Design the tray that closes a power strip from below: 300,000 a year, dry rooms. Origin: floor, middle of the cord end; mm. The cover, 50 by 252, meets it at z 7; its 5.8 bosses end at z 15 at (-12.7, 31) and (16.5, 32.5), at z 12 at (±16.5, 135) and (±16.5, 228). Live strips rest at x ±6.35, z 4.5, a ground strip at x 0, z 1.8; blades push 35 N at y 86 and every 28.5 on. A 38 by 33.5 board rests at z 4, centred on (3, 55). A breaker's 28 by 12.4 cut-out centres on (6, 8, 10.4). The cord anchor, 11.3 wide, stands on z 1.85 at (-17, 13.6); the cord, at z 8, may be pulled down with 156 N. No. 6 wall screws must hold the strip and never reach live metal.

The downward pull on the cord governs this tray. A plain shallow tray would bend at its end, so a web 2.1 mm thick and 14.2 mm deep runs beside the anchor from the panel to the first screw tower. A thinner web carries on along most of the board. I estimate that the cord's seat still sinks 1.8 mm at 156 N, with local yielding in sharp corners; that has to be tested.

The tray is injection moulded in flame-retardant ABS, with 2.2 mm walls and a 1.8 mm floor. Rails carry the live strips, and a short bolster under each blade position takes the push. Ledges hold the board at z 4.

Each tower has a 1 mm deep socket that centres the cover's boss, and a well below that hides the screw's head. A 1 mm tongue locates the rim.

Four keyholes have 8 mm entries and 4 mm slots. Walls round them keep a wall screw off the live strips.

CAD program (FreeCAD, mm):

```python
"""Bottom shell."""

import math

import FreeCAD as App
import Part
from FreeCAD import Vector

WIDTH, LENGTH = 50, 252
SEAM = 7
DECK = 24
HOOD = 7
WALL, DECK_WALL, FLOOR = 2.2, 2.5, 1.8
CORNER, EDGE, BILGE = 4, 1.3, 5.5  # radii: far corners, edges, the bottom's long edges
DRAFT = 1.5
RIB_DRAFT = 0.5
PANEL, RIB = 2, 1.6  # ribs at their roots: thinner ones would not fill to their tips
TONGUE = 0.95
TONGUE_H = 1
PLAY, GAP, JOG = 0.3, 0.1, 0.05  # room over what is trapped; least gap; step between faces that nearly meet
INSIDE = WIDTH / 2 - WALL
PANEL_BACK = HOOD + PANEL
UNDER_DECK = DECK - DECK_WALL
KEYHOLE_X, KEYHOLE_YS = 17.5, (100, 200)  # for hanging it on No. 6 screws
KEYHOLE_D, KEYHOLE_W, KEYHOLE_L = 8, 4, 8  # entry, slot, travel
OUTLETS, PITCH, FIRST_OUTLET = 6, 28.5, 86
BLADE_X = 12.7 / 2
OUTLET_YS = [FIRST_OUTLET + i * PITCH for i in range(OUTLETS)]
ROW = (OUTLETS - 1) * PITCH
ROW_Y = FIRST_OUTLET + ROW / 2
POWER_TAIL = 1.1
EAR_W, EAR_Y = 4.8, ROW / 2 + 10.1  # solder ears, from the middle of the row
BAR_END = EAR_Y + EAR_W / 2 + 0.6
POWER_Z = 4.5  # the power bars lie just under the longest blade
SPINE_Z, CHEEK_T, FENCE = 16, 2.1, (-18, -16.5)
SCREWS = [(-12.7, 31, SPINE_Z), (16.5, 32.5, SPINE_Z), *[(x, y, 13) for y in (135, 228) for x in (-16.5, 16.5)]]
CLEAR = 3.4
WELL = 6.2
BOSS = 5.8
TOWER = 9.4
SOCKET, SEAT = 1, 3.5  # below the tower's top: the boss's end, the screw's head
BREAKER_X, BREAKER_Z = 6, 10.4
CUT_L = 28
CUT_W = 12.4
CORD_D, CORD_X, CORD_Z, CORD_HOLE, CORD_EASE = 9.3, -17, 8, 9.8, 0.6
NECK = CORD_D / 2 + 1
CHEEK_X = CORD_X + NECK + PLAY  # the spine beside the collar
BOARD_W = 38
BOARD_X = 3
BOARD_Z = 4
HOLD_YS = (39.1, 66)
LEDGE = 3.7

X, Y, Z = Vector(1, 0, 0), Vector(0, 1, 0), Vector(0, 0, 1)


def ribs(root, tip, spans, draft=RIB_DRAFT):
    """Drafted ribs from height root to height tip, each over (x0, x1, y0, y1)."""
    inset = abs(tip - root) * math.tan(math.radians(draft))
    (z0, in0), (z1, in1) = sorted([(root, 0), (tip, inset)])
    walls = []
    for x0, x1, y0, y1 in spans:
        x0, x1 = sorted((x0, x1))
        y0, y1 = sorted((y0, y1))
        # a wedge narrows along its y axis, so it is stood up
        wedge = Part.makeWedge(
            x0 + in0, z0, in0 - y1, in1 - y1, x0 + in1,
            x1 - in0, z1, -y0 - in0, -y0 - in1, x1 - in1,
        )
        walls.append(wedge.rotated(Vector(0, 0, 0), X, 90))
    return walls


def post(diameter, x, y, root, tip):
    """A drafted round post from height root up to height tip."""
    height = tip - root
    radius = diameter / 2
    return Part.makeCone(radius, radius - height * math.tan(math.radians(RIB_DRAFT)), height, Vector(x, y, root))


def both_sides(spans):
    return [(side * x0, side * x1, y0, y1) for x0, x1, y0, y1 in spans for side in (-1, 1)]


def about(middle, width):
    return middle - width / 2, middle + width / 2


def outermost(edges, way):
    """The edges whose middles lie furthest along way."""
    reach = max(e.CenterOfMass.dot(way) for e in edges)
    return [e for e in edges if e.CenterOfMass.dot(way) > reach - 1e-4]


def round_bottom(form, radius, *ways):
    """Rounds the bottom face's outermost edges along each of the ways."""
    base = min(form.Faces, key=lambda f: f.CenterOfMass.z)
    return form.makeFillet(radius, [e for way in ways for e in outermost(base.Edges, way)])


def plan(inset, start):
    """The housing's outline at the seam, less an inset, from y = start to the far end, as high as the tongue."""
    width = WIDTH - 2 * inset
    box = Part.makeBox(width, LENGTH - inset - start, TONGUE_H, Vector(-width / 2, start, SEAM))
    corners = outermost(box.Edges, Y + X) + outermost(box.Edges, Y - X)
    return box.makeFillet(CORNER - inset, corners)


def panel_openings():
    """The breaker's cut-out and the cord's exit, open toward the seam."""
    breaker = ribs(SEAM, BREAKER_Z - (CUT_W + PLAY) / 2, [(*about(BREAKER_X, CUT_L + 2 * GAP), HOOD - 1, PANEL_BACK + 1)])
    cord = Part.makeCylinder(CORD_HOLE / 2, PANEL + 2, Vector(CORD_X, HOOD - 1, CORD_Z), Y)
    # no sharp edge where the cord bends
    ease = Part.makeCone(
        CORD_HOLE / 2 + CORD_EASE,
        CORD_HOLE / 2,
        CORD_EASE,
        Vector(CORD_X, HOOD - 2 * GAP, CORD_Z),
        Y,
    )
    return [*breaker, cord.fuse(ease)]


def bottom_form(inset, bottom, start):
    """The tray from the seam down to height bottom, less an inset, with its long and far edges rounded."""
    form = ribs(SEAM, bottom, [(*about(0, WIDTH - 2 * inset), start, LENGTH - inset)], DRAFT)[0]
    form = round_bottom(form, BILGE - inset, X, -X)
    return round_bottom(form, CORNER - inset, Y)


def bottom_outside():
    return round_bottom(bottom_form(0, 0, 0), EDGE, -Y)


def floor_holes():
    """Screw wells and keyholes."""
    holes = []
    for x, y, top in SCREWS:
        holes.append(post(WELL, x, y, 0, top - SEAT))
        holes.append(Part.makeCylinder(CLEAR / 2, top - SOCKET, Vector(x, y, 0)))
    entries = [(side * KEYHOLE_X, y) for side in (-1, 1) for y in KEYHOLE_YS]
    for x, y in entries:
        # turned so that its seam falls in the slot
        holes.append(Part.makeCylinder(KEYHOLE_D / 2, SEAM / 2, Vector(x, y, 0)).rotated(Vector(x, y, 0), Z, 90))
        holes.append(Part.makeBox(KEYHOLE_W, KEYHOLE_L, SEAM / 2, Vector(x - KEYHOLE_W / 2, y, 0)))
        holes.append(Part.makeCylinder(KEYHOLE_W / 2, SEAM / 2, Vector(x, y + KEYHOLE_L, 0)))
    return holes


def tongue():
    rim = plan(WALL - JOG - TONGUE, PANEL_BACK + 2)
    rim = rim.makeChamfer(PLAY, outermost(rim.Edges, Z))  # leads it in
    return rim.cut(plan(WALL - JOG, 0))


def keyhole_walls():
    """They rise to the deck round each keyhole, so that nothing put through it reaches a bar."""
    x, half = KEYHOLE_X - KEYHOLE_D / 2 - 2 * GAP, (KEYHOLE_D + KEYHOLE_L) / 2 + PLAY
    middles = [y + KEYHOLE_L / 2 for y in KEYHOLE_YS]
    ends = [(y + way * half, y + way * (half + RIB)) for y in middles for way in (-1, 1)]
    walls = ribs(FLOOR, UNDER_DECK - PLAY, both_sides([(x - RIB, x, *about(y, 2 * (half + RIB))) for y in middles]
                                                      + [(x - RIB, INSIDE - 2 * PLAY, *ys) for ys in ends]))
    return walls + ribs(FLOOR, SEAM + TONGUE_H, both_sides([(x, INSIDE + 0.4, *ys) for ys in ends]))


near, far = about(ROW_Y, 2 * BAR_END)
left, right = about(BOARD_X, BOARD_W)
cheek, (screw_x, screw_y, _) = (CHEEK_X, CHEEK_X + CHEEK_T), SCREWS[0]

# Leaves the panel, thinner than the top shell's: it must pass between the breaker's bezel and its barbs
hollow = bottom_form(WALL, FLOOR, -1).cut(ribs(FLOOR, SEAM, [(-WIDTH, WIDTH, HOOD + GAP, PANEL_BACK - GAP)]))

shell = bottom_outside().cut(hollow).cut(panel_openings()).fuse(tongue())

# Rails under the power bars, a bolster under each clip, and ledges for the board
bolsters = [(*about(BLADE_X, 2 * POWER_TAIL + 1), *about(y, RIB)) for y in OUTLET_YS]
shell = shell.fuse(ribs(FLOOR, POWER_Z, both_sides([(BLADE_X, BLADE_X + RIB, near, far), *bolsters])))
shell = shell.fuse(ribs(FLOOR, BOARD_Z, [(*xs, *about(y, RIB)) for xs in ((FENCE[0], left + LEDGE), (right - LEDGE, INSIDE - GAP)) for y in HOLD_YS]))

# The spine, and the web that ties the side wall to it
shell = shell.fuse(ribs(FLOOR, SEAM - GAP, [(*cheek, HOOD + 1, screw_y)]))
shell = shell.fuse(ribs(FLOOR, SPINE_Z, [(*cheek, PANEL_BACK + PLAY, screw_y), (*FENCE, screw_y - RIB, HOLD_YS[1] - RIB)]))
shell = shell.fuse(ribs(FLOOR, SEAM + TONGUE_H, [(-INSIDE - 0.4, screw_x, *about(screw_y, RIB))]))

for x, y, top in SCREWS:  # towers
    # turned so that the first one's seam falls in the fence
    tower = post(TOWER, x, y, FLOOR, top).rotated(Vector(x, y, 0), Z, 180)
    socket = Part.makeCone(BOSS / 2 + GAP, BOSS / 2 + 2 * PLAY, SOCKET, Vector(x, y, top - SOCKET))
    shell = shell.fuse(tower).cut(socket)

shell = shell.fuse(keyhole_walls()).cut(floor_holes())

result = shell.removeSplitter()
Part.show(result)
```
